- Fingers turn this to spin a threaded mandrel into an insert and out again, many times a day.
- Datum (mm): the mandrel's axis, and the top face of the holder under the mandrel's head.
- Mandrel head: from 0 to 8 above the datum, 7.08 over its rolled knurl, 46 HRC, with a 0.5 chamfer on top.
- The holder stands still while the knob turns, so the two must not rub.
- Load: finger torque only; the tool's pull does not pass through it.
- It is fitted with a small bench press and stays on for good.
- Oily fingers and swarf; 20,000 a year.

Only finger torque passes here, so a press fit is enough. The mandrel's head is hard and knurled; a soft knob lets the knurl cut its own grip. Free-cutting steel 11SMnPb30 suits both that and quick turning from bar.

The hole is reamed to 7.0 mm, 0.08 mm under the knurl, for a depth of 7 mm. The head is 8 mm high, so with its top level with the end of the reamed part the knob's underside is 1 mm clear of the holder. The small step there does not set this gap: the head's chamfer enters the 6.8 mm hole by 0.36 mm before it touches, which would leave only 0.64 mm. The bench press therefore needs a stop that holds the knob's underside 1 mm above the underside of the head. Behind the reamed part the 6.8 mm drilled hole runs on a little and ends in its drill point. The hole is blind, which keeps the top closed.

Outside, the knob is 14 mm across and 14.5 mm long, with a diamond knurl on its side for oily fingers. The top is slightly domed, and the lower edge has a 0.5 mm chamfer.

The part in FreeCAD (millimetres):

```python
"""Knob. z = 0 is its underside."""

from math import radians, sqrt, tan
import FreeCAD as App
import Part
from FreeCAD import Vector

CHAMFER = 0.5
MANDREL_HEAD = 8
KNOB_D, KNOB_LENGTH, KNOB_DOME, KNOB_GAP = 14, 14.5, 1.3, 1
KNOB_HOLE, KNOB_DRILL, KNOB_DRILLED = 7, 6.8, 7.6
DOME_R = (KNOB_D**2 / 4 + KNOB_DOME**2) / (2 * KNOB_DOME)
DRILL_POINT = tan(radians(20))  # of a 140 degree drill

# The diamond knurl that is rolled on its side is drawn smooth
r, hole, drilled, seat = KNOB_D / 2, KNOB_HOLE / 2, KNOB_DRILL / 2, MANDREL_HEAD - KNOB_GAP
rim = Vector(r, 0, KNOB_LENGTH - KNOB_DOME)
top = Vector(0, 0, KNOB_LENGTH)
dome = Part.Arc(rim, Vector(r / 2, 0, KNOB_LENGTH - DOME_R + sqrt(DOME_R**2 - r**2 / 4)), top)
sides = Part.makePolygon([
    top,
    Vector(0, 0, KNOB_DRILLED + drilled * DRILL_POINT),
    Vector(drilled, 0, KNOB_DRILLED),
    Vector(drilled, 0, seat),
    Vector(hole, 0, seat),
    Vector(hole, 0, 0),
    Vector(r - CHAMFER, 0, 0),
    Vector(r, 0, CHAMFER),
    rim,
])
profile = Part.Face(Part.Wire([dome.toShape()] + sides.Edges))
knob = profile.revolve(Vector(0, 0, 0), Vector(0, 0, 1), 360)

result = knob
Part.show(result)
```
